Coolant must not enter a motor's terminal box under its lid, which electricians open on site. Measured from the box's middle, the mouth is 90 mm square with 10 mm corner radii, but on one side it reaches out to 47.5 mm instead of 45. Four lid screws stand on a 94 mm square in 3.4 mm holes. Lid and box touch metal to metal outside the seal and leave a gap of 1.35 mm for it. The lid may be put on in any of its four positions, and the seal has to stay with it. Screws are only M3, so little force is available. 3,000 a year are needed.

Small screws and a gap set by metal call for a soft seal. Closed-cell silicone sponge, 2 mm thick, is squeezed by a third to 1.35 mm with little force, and stands the heat of the motor.

A plain square ring can be cut from sheet on a steel-rule die. It is 90 mm inside and 99 outside, so it is 4.5 mm wide. That width is for the side where the mouth reaches out: 2 mm still lies on the rim there, and 1.7 mm at its corners. Because the ring is square and centred, this holds whichever way round the lid is fitted.

The screws come close at the corners. An outer radius of 16 mm brings the ring in to 63.4 mm from the middle, 1.4 mm short of the screw holes, so no hole cuts the seal. Its flat back can be glued to the lid.

CAD program (CadQuery, mm):

```python
"""Lid gasket."""

import cadquery as cq

SPONGE_T = 2
LID_GASKET_W = 4.5
LID_GASKET_R = 16
ROOM = 90
ROOM_R = 10


def mouth(offset, radius=None):
    """The square of the box's mouth, grown by an offset; its corners grow with it unless they have a radius of their own."""
    side = ROOM + 2 * offset
    return cq.Sketch().rect(side, side).vertices().fillet(radius or ROOM_R + offset).reset()


gasket = (
    cq.Workplane("XY")
    .placeSketch(mouth(LID_GASKET_W, LID_GASKET_R))
    .extrude(SPONGE_T)
    .cut(cq.Workplane("XY").placeSketch(mouth(0)).extrude(SPONGE_T))
)

result = gasket
```
